- Lid for the grease-filled gear room at the front of a robot arm's base. It comes off to inspect the gears.
- It closes on the flat rim of an aluminium case, 220 x 158 mm with 6 mm corners. Liquid sealant goes between them.
- Datum: the gear shaft's axis. The rim runs from x = −68 to 152 and from y = −90 to 68.
- M4 threads, 12 mm deep, in the rim at (−30, −81), (30, −81), (143, −56), (143, 6), (112, 59), (46, 59), (−61, 35) and (−61, −38).
- Four M8 screw heads end 1 mm below the rim and must be covered.
- No pressure inside; knocks, chips and coolant mist outside. Nothing may stick out to catch chips or sleeves.
- 60 needed each year.

Smooth outside and tight at the rim: both wishes point to a thick flat plate with sunk screws. An M4 countersunk head goes 2.5 mm deep, so 2 mm sheet couldn't hold it. In 4.76 mm plate, 2.3 mm stays under the head.

The thickness also helps the seal. The widest gap between neighbouring screws is 116 mm, and the plate has to press on the sealant across it without bowing.

The outline follows the rim exactly, so the lid covers the M8 heads and leaves no ledge. Laser cutting gives outline and holes in one pass; only the countersinks are added afterwards. Milling would gain nothing on a part without pockets. 5052 aluminium resists coolant, and powder coating protects the outside.

The model, in CadQuery:

```python
"""J1 gear cover."""

import cadquery as cq

CLEARANCE = {3: 3.4, 4: 4.5, 5: 5.5, 6: 6.6, 8: 9, 10: 11, 12: 13.5, 16: 18}
SUNK_HEAD = 2.24  # ISO 10642, in diameters

cover = 4.76
outline = [(-68, -90), (152, -90), (152, 68), (-68, 68)]
corner = 6
cover_screws = [(-30, -81), (30, -81), (143, -56), (143, 6), (112, 59), (46, 59), (-61, 35), (-61, -38)]

result = (
    cq.Workplane("XY")
    .polyline(outline)
    .close()
    .extrude(cover)
    .edges("|Z")
    .fillet(corner)
    .faces(">Z")
    .workplane(origin=(0, 0, 0))
    .pushPoints(cover_screws)
    .cskHole(CLEARANCE[4], SUNK_HEAD * 4, 90)
)
```
